- Keeps stray light out of a camera lens that looks through a black panel. A night light shines 31 mm to one side, behind the same panel.
- All sizes are from the lens axis and the panel's flat back.
- The panel's opening is 16.4 mm across.
- The lens barrel passes through it, 15 mm across.
- A flange on the camera, 20 mm across, faces the panel's back at 1.4 mm.
- Two screw pillars, 5 mm thick, stand 13.6 mm from the axis.
- The camera's screws close the gap; they must not be strained by what fills it.
- Indoor use, no motion. 60,000 a year.

From behind the panel, light reaches the lens through the 1.4 mm gap between panel and camera flange, so a soft washer in that gap is enough. I die-cut it from 2 mm black foam. Closing the gap squeezes it by 0.6 mm, or 30 %, which takes up moulding tolerances with little force on the screws.

The bore is 14.5 mm, half a millimetre under the barrel. The ring hugs the barrel, and the camera's flange clamps it against the panel, so it needs no adhesive.

Outside it measures 21 mm. That covers the whole flange, overlaps the panel round the opening by 2.3 mm, and stays about 0.6 mm clear of the screw pillars.

The model, in CadQuery:

```python
"""Lens ring."""

import cadquery as cq

LENS_RING = (21, 14.5, 2, 1.4)

result = (
    cq.Workplane("XY")
    .circle(LENS_RING[0] / 2)
    .circle(LENS_RING[1] / 2)
    .extrude(LENS_RING[2])
)
```
